A 13.5 kg battery drops into a drone from above, and a turning latch at each end keeps it from jumping out. Design the latch, to be worked by a gloved finger. Datum: its pivot, on the flat top of the support that carries it; x points away from the battery.

- Pivot: an M5 screw with a spring washer.
- The battery's end stands at x = -23. A slot in it, 66 mm wide, reaches in to x = -40.2 and lies between 1.2 mm below and 6.2 mm above the support's top. An upright groove in the same end, 25 mm wide and 8 mm deep, crosses the slot in line with the pivot.
- A square stop on the support has faces 11 mm from the pivot in x and in y. It must end the turn both ways, 90° apart.
- The support has two dimples, 15.5 mm from the pivot and 90° apart. A bought ball plunger, M8 x 16, clicks into them.
- A hard landing lifts the battery with 265 N, shared by two latches.
- Wet and chemicals. 600 a year.

Everything the latch does lies in one plane, so it is a flat bar with round ends, laser-cut from 5 mm 6061-T6, tumbled for the fingers and anodised.

It is 22 mm wide: with the pivot in the middle, both long edges lie 11 mm from it. Shut, the tail's edge rests against one face of the stop; after a quarter turn the nose's edge meets the other. One stop thus serves both ends.

The nose reaches 39 mm from the pivot. That is 16 mm into the battery and 1.2 mm short of the slot's end. The first 8 mm lie in the upright groove, which is wider than the bar, so only the last 8 mm, past the groove's floor at x = -31, hold the battery. There 133 N on about 125 mm² make 1.1 MPa, which is little even for a plastic case. The tail is 24 mm long, enough to push with a glove.

At 5 mm it has 1.2 mm of play above and below in the slot. With 133 N at the very tip, the section through the 5.3 mm pivot hole sees 133 x 39 / 69.6 = 75 MPa, well inside the alloy's strength. The thickness also gives the plunger just over three turns of M8 thread, 15.5 mm out on the tail, over the dimples.

The part in OpenSCAD (millimetres):

```openscad
// Battery latch. Turns into the slot at the battery's end

$fn = 96;

LATCH_NOSE = 39;
LATCH_TAIL = 24;
LATCH_W = 22;
LATCH_T = 5;
DETENT_R = 15.5;
PLUNGER_D = 8;
PIVOT_D = 5.3;
eps = 0.01;


module hole(x, d) {
    translate([x, 0, -eps])
        cylinder(d = d, h = LATCH_T + 2 * eps);
}


module latch() {
    difference() {
        linear_extrude(LATCH_T)
            hull()
                for (x = [LATCH_W / 2 - LATCH_NOSE, LATCH_TAIL - LATCH_W / 2])
                    translate([x, 0])
                        circle(d = LATCH_W);
        hole(0, PIVOT_D);
        hole(DETENT_R, PLUNGER_D);
    }
}

latch();
```
